- Holds the bearings of one drive wheel on a 380 kg sweeping robot.
- Datum: outer face of the 6 mm side plate; outward is positive.
- Side plate: 72.2 mm hole. Four M8 screws on a 94 mm circle go through it into a reducer behind.
- The reducer's 62 mm pilot, turned to 61.95, reaches to −2, and is to be centred here.
- The axle carries two 6206 C3 bearings (30 × 62 × 16), at −1 to 15 and 40 to 56. A 25.0 mm spacer parts their inner rings.
- Lip seal 38 × 62 × 7 outside them. A 66 mm axle collar begins at 67.
- The wheel's dish is 188 mm inside.
- Wheel load 1,200 N at 55, with 600 N sideways at the tyre's foot, 131 mm below the axis.
- Wet grit; 300 a year.

The bearings sit mostly outside the side plate, so the housing is a flanged sleeve that reaches into the wheel. That keeps the load almost over the outer bearing. It is turned from C45 and blackened.

Bearings, seal and reducer pilot all measure 62 mm, so one diameter, bored to 61.99, serves all of them. Between the bearings stands a land with a 52 mm bore. Each bearing is pressed in from its own end against it. The land is 24.9 mm long, 0.1 shorter than the spacer, so the inner rings can be clamped without loading the balls.

The sleeve is 76 mm outside, which leaves 7 mm of wall, and ends at 65, 2 mm short of the axle's collar. The flange is 110 across and 10 thick. The 72 mm spigot is 5 long in the 6 mm plate, so the screws clamp the plate and not the spigot. Wheel and side load together tilt the flange with about 145 N m, under 1 kN on any screw.

The part in build123d (millimetres):

```python
"""Wheel housing."""

import math
from functools import cache
from build123d import *

CLEAR = {3: 3.4, 4: 4.5, 5: 5.5, 6: 6.6, 8: 9, 10: 11, 12: 13, 16: 17.5}  # clearance holes by thread


def polar(r, angle, centre=(0, 0)):
    return centre[0] + r * math.cos(math.radians(angle)), centre[1] + r * math.sin(math.radians(angle))


def ring(pcd, count, start=45, centre=(0, 0)):
    return [polar(pcd / 2, start + k * 360 / count, centre) for k in range(count)]


PLATE = 6
INNER = 250
OUTER = INNER + PLATE
WHEEL_BEARING, BEARING_XS, BEARING_FLOAT = (30, 62, 16), (255, 296), 0.1  # 6206 C3; the spacer is longer than the housing's land by the float
HOUSING_PCD, HOUSING_SPIGOT, HOUSING_FLANGE, SEAL = 94, 72, 10, (38, 62, 7)
SPIGOT_SHORT = 1  # spigots and pilots end so far short, so that their screws clamp the side plate
ADD = Mode.ADD
CUT = Mode.SUBTRACT


def level(z):
    """Sketch plane (x, y), facing up."""
    return Plane.XY.offset(z)


def contour(points, closed=True):
    """Lines through corners (u, v); a corner (u, v, r) is rounded."""
    corners = []
    for k, (u, v, *r) in enumerate(points):
        here = Vector(u, v)
        if r and r[0]:
            a, b = ((Vector(*p[:2]) - here).normalized() for p in (points[k - 1], points[(k + 1) % len(points)]))
            half = math.radians(a.get_angle(b)) / 2
            run = r[0] / math.tan(half)
            corners.append((here + a * run, here + (a + b).normalized() * (r[0] / math.sin(half) - r[0]), here + b * run))
        else:
            corners.append((here,))
    edges = []
    for k, corner in enumerate(corners):
        if len(corner) == 3:
            edges.append(Edge.make_three_point_arc(*corner))
        following = corners[(k + 1) % len(corners)][0]
        if (closed or k + 1 < len(corners)) and (following - corner[-1]).length > 1e-6:
            edges.append(Edge.make_line(corner[-1], following))
    return edges


def boss(plane, d, depth, at=((0, 0),), mode=ADD):
    """Sketch a circle at each place, and extrude it."""
    with BuildSketch(plane) as sketch:
        with Locations(*at):
            Circle(d / 2)
    extrude(sketch.sketch, amount=depth, dir=plane.z_dir, mode=mode)


def holes(plane, d, depth, at=((0, 0),)):
    boss(plane, d, depth, at, CUT)


def spin(profile, mode=ADD, plane=Plane.XZ):
    """Revolve corners (diameter, z) about z; a corner (diameter, z, c) is chamfered."""
    corners, points = [Vector(p[0] / 2, p[1]) for p in profile], []
    for k, (here, p) in enumerate(zip(corners, profile)):
        cut = [here + (other - here).normalized() * p[2] for other in (corners[k - 1], corners[(k + 1) % len(corners)])] if len(p) > 2 else [here]
        points += [(q.X, q.Y) for q in cut]
    with BuildSketch(plane) as sketch:
        add(Face(Wire(contour(points))))
    revolve(sketch.sketch, Axis(plane.origin, plane.y_dir), mode=mode)


BEARING_END = BEARING_XS[1] + WHEEL_BEARING[2]
HOUSING_END = BEARING_END + 2 + SEAL[2]


@cache
def make_wheel_housing():
    """Each bearing is pressed in from its own end, against the land between them.

    z is the distance from the robot's middle; the brief's datum, the side plate's outer face, is at z = 256.
    """
    bore, face, start = WHEEL_BEARING[1] - 0.01, OUTER + HOUSING_FLANGE, INNER + SPIGOT_SHORT  # K7
    land = (BEARING_XS[0] + WHEEL_BEARING[2] + BEARING_FLOAT, BEARING_XS[1])
    with BuildPart() as part:
        spin([(bore, start, 0.7), (HOUSING_SPIGOT, start, 0.7), (HOUSING_SPIGOT, OUTER), (110, OUTER, 0.5), (110, face, 0.5), (76, face),
              (76, HOUSING_END, 1), (bore, HOUSING_END, 0.7), (bore, land[1]), (52, land[1]), (52, land[0]), (bore, land[0])])
        holes(level(OUTER), CLEAR[8], HOUSING_FLANGE, ring(HOUSING_PCD, 4))
    return part.part


result = make_wheel_housing()
```
